At full extension, each piston of a small air cylinder must land softly. Design the ring between piston and stop. Distances run forward from the piston's flat front face.

- The ring surrounds a 6 mm rod, which has a groove 5.3 mm in diameter from 1.1 to 2.2 mm.
- The stop is a plastic sleeve end, 8.5 mm outside and 6.5 mm inside, with four notches. It must be met at 2 mm.
- The cylinder bore is 10 mm, and air must get past the ring.
- Energy per stroke is about 0.041 J, with 55 N of air force behind it.
- It must not creep along the rod between stops.
- 8,000 a year; greased, indoors, 10 million strokes.

A polyurethane of 90 Shore A is elastic enough to land on and tough enough to snap over the rod. The ring is moulded.

It is 2 mm long and 9 mm across at the piston. That covers the sleeve's end fully, and leaves 0.5 mm all round for air and for the bulge under load. The bore is 6.1 mm, just free of the rod.

At the front, a bead of 5.3 mm bore and 0.8 mm length drops into the rod's groove. The groove is 0.3 mm wider than the bead, so the ring rests on the piston's face and the bead only locates it.

The outside has 1° of draft. A stepped pin forms the bore and the bead, and the soft ring stretches off it. How far the ring gives at 0.041 J is to be tested.

The part in build123d (millimetres):

```python
"""Piston bumper. Its front end, which meets the sleeve, lies at z = 0; the piston's face is at z = 2."""

import math
from build123d import *

DRAFT_ANGLE = 1
DRAFT = math.tan(math.radians(DRAFT_ANGLE))
BUMPER_D, BUMPER_BORE, BUMPER_L = 9, 6.1, 2
BEAD_BORE, BEAD_L = 5.3, 0.8  # the bumper's bead snaps into a groove in the rod
UP = (Align.CENTER, Align.CENTER, Align.MIN)


def mouths(points, outward):
    """Places of holes on a face."""
    return Locations(*[Plane(point, z_dir=outward) for point in points])


with BuildPart() as bumper:
    Cone(BUMPER_D / 2 - DRAFT * BUMPER_L, BUMPER_D / 2, BUMPER_L, align=UP)
    with mouths([(0, 0, BUMPER_L)], (0, 0, 1)):
        CounterBoreHole(BEAD_BORE / 2, BUMPER_BORE / 2, BUMPER_L - BEAD_L)

result = bumper.part
```
